This part closes the idle end of a linear module, lets the screw's end bearing float, and takes an end-stop blow of about 6 kN. From the base's end face (x inward), centreline and underside, it meets four M4 threads at y ±33.5, z 6.5 and 28.5; two 4 mm pins, 5 mm proud, at y ±34.5, z 17.5, the one at y 34.5 with a diamond head; the base's channel, 49.5 mm wide with its floor at z 7, where raceways stand in to y ±24 from z 9.1 to 18.9; a 26 x 8 mm bearing centred at x 0, z 38, its journal ending at x −7; a buffer ring 36 mm across and 18 long, its free end at x 23; side covers with inner faces at y ±24.5, sloping in from z 49.4 to ±22.8 at z 51.1 and stepping in to ±18.3 at z 57.1, ends at x −3.7 and M3 screws at x 1, z 40.5; and a sealing strip at z 60 with M3 screws at x 0, y ±15. Square nuts, 5.5 x 1.8 mm, must enter the covers' slots at z 55.2, y ±24 to ±26.4, below z 60 moving parts come to x 12, and 1,500 are made yearly.

The bearing must line up with the pins, so the cap is milled from 6061 flat bar with the bearing bore and both pin holes cut in one set-up. The 26 mm bore, finished to H7 so that the bearing can slide, runs from x 5 to x −8, longer than the bearing, which can therefore float and clears the journal's end.

A 39 mm square boss carries the bore. A recess of 35.4 mm, 3 deep, in its face grips the buffer ring by 0.6 mm. Below the covers the cap is 13 mm thick, with 9 mm under the M4 heads. Above, a narrower plug fits between the covers and holds their screws and the strip's.

Pockets 7 mm deep behind the covers' ends let the square nuts into the slots. The foot starts 0.5 mm above the underside, so it never lifts the base off its mounting plate.

CAD program (FreeCAD, mm):

```python
"""End cap."""

import math

import FreeCAD as App
import Part
from FreeCAD import Vector

STROKE = 400
AXIS_Z = 38
PITCH = {3: 0.5, 4: 0.7, 5: 0.8, 6: 1.0}
CLEAR = {3: 3.4, 4: 4.5}
REAM_STOCK, REAM_ROOM = 0.2, 0.6  # the drill before a reamer is this much smaller, and goes this much deeper
EDGE = 0.5  # edge breaks and lead-ins
BASE_L = STROKE + 144
LEDGE_Z = 35
LEDGE_CHAMFER = 2
END_SCREW_Y = 33.5
END_SCREW_Z = (6.5, 28.5)
END_SCREWS = [(s * END_SCREW_Y, z) for s in (-1, 1) for z in END_SCREW_Z]
END_GRIP, END_BORE_D = 9, 7.5  # metal under the heads; their counterbores
DOWEL_D = 4
DOWEL_Y, DOWEL_Z, DOWEL_SLIP, DOWEL_DEPTH = 34.5, 17.5, 0.02, 6  # the cap's holes are reamed 0.01 to 0.03 over the pins
DOWELS = [(s * DOWEL_Y, DOWEL_Z) for s in (-1, 1)]
COVER_X0 = -4
COVER_Y = 27.5
TOP_Z = 60
COVER_WALL = 3
SLOT_Y = 18.3
COVER_PLAY = 0.2
TSLOT_Z = 55.2
TSLOT_W = 5.8
SIDE_SCREW_X, SIDE_SCREW_Z, SIDE_THREAD = (1, BASE_L + 3), 40.5, 6
CLAMP_X = (0, BASE_L + 4)
CLAMP_SCREW_Y, CLAMP_THREAD = 15, 8
END_W, END_Z0, END_R = 81, 0.5, 1
CAP_T, CAP_TOP_W = 13, 58
PANEL_W, PANEL_H, PANEL_R, PANEL_Z, PANEL_DEPTH = 46, 22, 2, 21, 0.5  # sunk into the outer face of the end cap
NUT_POCKET_L, NUT_POCKET_Y, NUT_POCKET_R = 7, 22, 2.6  # where the sensor nuts, 5.5 square and 1.8 thick, enter the T-slots
PLUG_Z0, PLUG_LOW_Y, PLUG_SHOULDER_Z, CORNER_R = 8, 22, 55, 1.5  # the plug that carries the side covers
BOSS_W, BOSS_R = 39, 10  # round the screw
CAP_PLUG = 5
CAP_BOSS = 8
BUMPER_D = 36
BUMPER_IN = 3
BUMPER_TIGHT = 0.6
IDLE_BORE_DEPTH = 16
IDLE_OD = 26
KEEL_Z = 20
X, Y, Z = Vector(1, 0, 0), Vector(0, 1, 0), Vector(0, 0, 1)


def both(half):
    """A whole outline from its half at positive first coordinates."""
    return [*half, *((-a, *rest) for a, *rest in reversed(half))]


def bore(p, normal, d, depth, lead_in=0):
    """Cutters for a hole that enters at p, in a face that looks along normal."""
    tools = [Part.makeCylinder(d / 2, depth, p, normal * -1)]
    if lead_in:
        tools.append(Part.makeCone(d / 2, d / 2 + lead_in, lead_in, p - normal * lead_in, normal))
    return tools


def core_depth(d, depth):
    return depth + 2 * PITCH[d]


def tapped(p, normal, d, depth):
    return bore(p, normal, d, depth) + bore(p, normal, d - PITCH[d], core_depth(d, depth))


def reamed(p, normal, d, depth, lead_in=0):
    return bore(p, normal, d, depth, lead_in) + bore(p, normal, d - REAM_STOCK, depth + REAM_ROOM)


def outline(x, corners):
    """A polygon as a face across the X axis; a corner's third number is its radius."""
    points = [Vector(x, c[0], c[1]) for c in corners]
    ends, arcs = [], []
    for i, p in enumerate(points):
        if len(corners[i]) == 2:
            ends.append((p, p))
            arcs.append(None)
            continue
        radius = corners[i][2]
        u = (points[i - 1] - p).normalize()
        v = (points[(i + 1) % len(points)] - p).normalize()
        half = u.getAngle(v) / 2
        start = p + u * (radius / math.tan(half))
        end = p + v * (radius / math.tan(half))
        middle = p + (u + v).normalize() * (radius / math.sin(half) - radius)
        ends.append((start, end))
        arcs.append(Part.Arc(start, middle, end).toShape())
    edges = []
    for i, arc in enumerate(arcs):
        if arc:
            edges.append(arc)
        a, b = ends[i][1], ends[(i + 1) % len(ends)][0]
        if a.distanceToPoint(b) > 1e-6:
            edges.append(Part.LineSegment(a, b).toShape())
    return Part.Face(Part.Wire(edges))


def rounded_rectangle(y, z, w, h, r):
    return [(y + a * w / 2, z + b * h / 2, r) for a, b in ((1, -1), (1, 1), (-1, 1), (-1, -1))]


PLUG_Y, PLUG_TOP_Y = COVER_Y - COVER_WALL, SLOT_Y - COVER_PLAY


def plug_section():
    """Enters the channel with play; the side covers are screwed against it."""
    return both([(PLUG_LOW_Y, PLUG_Z0, 2), (PLUG_LOW_Y, KEEL_Z - 2, 6), (PLUG_Y, KEEL_Z + 1), (PLUG_Y, PLUG_SHOULDER_Z - PLUG_Y + PLUG_TOP_Y),
                 (PLUG_TOP_Y, PLUG_SHOULDER_Z, 6), (PLUG_TOP_Y, TOP_Z)])


def boss_section():
    return both([(BOSS_W / 2, AXIS_Z + s * BOSS_W / 2, BOSS_R) for s in (-1, 1)])


def end_section(top_w, top_z, top_r=None):
    """The stepped outline of an end piece."""
    top = (top_w / 2, top_z, top_r) if top_r else (top_w / 2, top_z)
    return both([(END_W / 2, END_Z0, END_R), (END_W / 2, LEDGE_Z, LEDGE_CHAMFER), (top_w / 2, LEDGE_Z, CORNER_R), top])


def end_steps(way, face, plug, boss):
    """The foot that bears on the base, the plug and the bearing boss; way points into the module."""
    inside = -way * face
    return [
        outline(inside, end_section(2 * PLUG_Y, SIDE_SCREW_Z)).extrude(X * (way * face)),
        outline(inside, plug_section()).extrude(X * (way * (face + plug))),
        outline(inside, boss_section()).extrude(X * (way * (face + boss))),
    ]


def end_holes(way, thickness, boss, clamp_x, side_x):
    """Holes for the screws of the base, strip and side covers, and the buffer ring's recess; way points into the module."""
    tools = []
    for y, z in END_SCREWS:
        p = Vector(-way * thickness, y, z)
        tools += bore(p, X * -way, END_BORE_D, thickness - END_GRIP)
        tools += bore(p, X * -way, CLEAR[4], thickness)
    tools += bore(Vector(way * boss, 0, AXIS_Z), X * way, BUMPER_D - BUMPER_TIGHT, BUMPER_IN, EDGE)
    for s in (-1, 1):
        tools += tapped(Vector(clamp_x, s * CLAMP_SCREW_Y, TOP_Z), Z, 3, CLAMP_THREAD)
    for s in (-1, 1):
        tools += tapped(Vector(side_x, s * PLUG_Y, SIDE_SCREW_Z), Y * s, 3, SIDE_THREAD)
    return tools


cap = outline(-CAP_T, end_section(CAP_TOP_W, TOP_Z, END_R)).extrude(X * (CAP_T + COVER_X0))
cap = cap.makeChamfer(EDGE, [e for e in cap.Edges if e.CenterOfMass.x < -CAP_T + 0.01])
for step in end_steps(1, -COVER_X0, CAP_PLUG, CAP_BOSS):
    cap = cap.fuse(step).removeSplitter()

# the idle bearing floats in this bore
cuts = bore(Vector(CAP_BOSS, 0, AXIS_Z), X, IDLE_OD, IDLE_BORE_DEPTH, EDGE)
for y, z in DOWELS:
    cuts += reamed(Vector(0, y, z), X, DOWEL_D + DOWEL_SLIP, DOWEL_DEPTH, EDGE)
cuts += end_holes(1, CAP_T, CAP_BOSS, CLAMP_X[0], SIDE_SCREW_X[0])
for s in (-1, 1):
    pocket = rounded_rectangle(s * CAP_TOP_W / 2, TSLOT_Z, CAP_TOP_W - 2 * NUT_POCKET_Y, TSLOT_W, NUT_POCKET_R)
    cuts.append(outline(COVER_X0 - NUT_POCKET_L, pocket).extrude(X * NUT_POCKET_L))
panel = rounded_rectangle(0, PANEL_Z, PANEL_W, PANEL_H, PANEL_R)
cuts.append(outline(-CAP_T, panel).extrude(X * PANEL_DEPTH))

for tool in cuts:
    cap = cap.cut(tool)

result = cap.removeSplitter()
Part.show(result)
```
